We need the body that joins a small gear motor to the sleeve of a screw actuator. Once the coupling's screw is slack, the motor must come off by hand.

Distances run along the axis from the motor cap's face. The cap has a 42 mm flange and two screw ears, 21 mm above and below the axis. A coupling, 16 mm in diameter, turns from 1 to 23 mm. Its upper set screw at 18 mm is tightened last, in place. The fixed sleeve is 22 mm in diameter, starts at 40 mm and is free up to 68 mm. Its rear side is a key, 16 mm high, with a flat 11 mm behind the axis. A 6 mm screw runs through the middle. A sliding 4 mm rod, 13.6 mm behind and 3.3 mm below the axis, comes in as far as 38 mm.

Our stock ball knob has an M5 stud 23 mm long. The motor weighs 0.18 kg and gives 0.08 N m. Blown sand; ten a year.

With a socket, a cavity, a side arm and a nut pocket in one body, and ten a year, I print it in PA12.

The socket is 28 mm deep and 0.1 mm larger in radius than the sleeve. It is squared for the key, which takes the motor's torque. Ahead of it a 30 mm cavity gives the coupling 7 mm all round. A 15 mm window on top reaches the set screw at 18 mm. Left open, it would let blown sand gather round the coupling and the motor's shaft. So I close it with 25 mm wide vinyl tape, wound round the housing once the screw is tight, a turn and a half so that it sticks to itself. Laid against the ends of the cap's screw bosses, it runs from 10 to 35 mm and laps the window, which runs from 13.5 to 28.5 mm, by at least 3.5 mm. It peels off to slacken the screw, and fresh tape goes on afterwards.

The knob clamps the housing. Its stud passes an M5 nut in a pocket, open from below, and presses on the key's flat. The arm ends 32.5 mm behind the axis. With 23 mm of stud reaching the flat at 11 mm, the knob then stands 1.5 mm clear and can pull tight. The stud lies 4 mm above the axis, so it misses the rod below. The rod has its own groove, starting at 37 mm.

Two bosses take the cap's tapping screws.

The model, in CadQuery:

```python
"""Cross housing. From the motor's cap at z = 0 to the actuator's sleeve; +x is the rear, +y up. The knob's screw clamps it on the sleeve's key."""

import cadquery as cq

FREE = {2.5: 2.9, 3: 3.4, 4: 4.5, 5: 5.5, 6: 6.6, 8: 8.6}  # clearance holes, ISO 273
PILOT = {2.9: 2.3, 3.5: 2.7}  # holes for tapping screws
LEAD_IN = 0.5
CROSS_Y = -82
CROSS_SLEEVE = (-84, 12)
CROSS_SLEEVE_D = 22
WEB_H = 16
HOUSING = (-124, -56)
HOUSING_D = 38
CAP_LUGS = 42
SLIDER_ROD_AT = (13.6, -3.3)
SLIDER_ROD_D = 4
KNOB_XS = (-74, 85)
KNOB_Y = -48
KNOB_UP = 4
KNOB_ARM, KNOB_TAB, KNOB_NUT = KNOB_Y - CROSS_Y - 1.5, (13, 16), 22

NUTS = {3: (5.5, 2.4), 4: (7, 3.2), 5: (8, 4.7), 6: (10, 5.2), 8: (13, 6.8)}  # across flats, height

length, r, socket = HOUSING[1] - HOUSING[0], HOUSING_D / 2, CROSS_SLEEVE_D / 2 + 0.1
arm, floor, (flats, nut) = KNOB_XS[0] - HOUSING[0], CROSS_SLEEVE[0] - HOUSING[0], NUTS[5]

housing = (
    cq.Workplane("XZ")
    .polyline([
        (15, 0), (r + 2, 0), (r + 2, 4), (r, 5), (r, length - 1), (r - 1, length),
        (socket + LEAD_IN, length), (socket, length - LEAD_IN), (socket, floor),
        (5, floor), (5, floor - 4), (15, floor - 10),
    ])
    .close()
    .revolve(360, (0, 0, 0), (0, 1, 0))
)

knob_boss = (
    cq.Workplane("YZ", origin=(r - 6, KNOB_UP, arm))
    .circle(KNOB_TAB[1] / 2)
    .extrude(KNOB_ARM - r + 6)
)
housing = housing.union(knob_boss)

web = cq.Workplane("XY", origin=(0, 0, floor)).box(
    socket, WEB_H + 0.2, length - floor, centered=(False, True, False)
)
housing = housing.cut(web)

# way of the slider's rod
rod_way = (
    cq.Workplane("XY", origin=(0, 0, floor - 3))
    .center(SLIDER_ROD_AT[0] - 2, SLIDER_ROD_AT[1])
    .slot2D(4 + SLIDER_ROD_D + 0.8, SLIDER_ROD_D + 0.8)
    .extrude(length)
)
housing = housing.cut(rod_way)

knob_screw = (
    cq.Workplane("YZ", origin=(0, KNOB_UP, arm))
    .circle(FREE[5] / 2)
    .extrude(KNOB_ARM)
)
housing = housing.cut(knob_screw)

# the nut goes in from below
nut_slot = cq.Workplane("XY", origin=(KNOB_NUT - 0.3, -r, arm - flats / 2 - 0.15)).box(
    nut + 0.3, r + KNOB_UP + 0.6 * flats, flats + 0.3, centered=False
)
housing = housing.cut(nut_slot)

lug_points = [(0, CAP_LUGS / 2), (0, -CAP_LUGS / 2)]
lugs = cq.Workplane("XY").pushPoints(lug_points).circle(4).extrude(10)
lug_holes = cq.Workplane("XY").pushPoints(lug_points).circle(PILOT[2.9] / 2).extrude(7.5)
housing = housing.union(lugs).cut(lug_holes)

# window to the coupling; tape round the housing closes it
window = cq.Workplane("XZ", origin=(0, 0, 21)).circle(15 / 2).extrude(-(r + 1))
housing = housing.cut(window)

result = housing
```
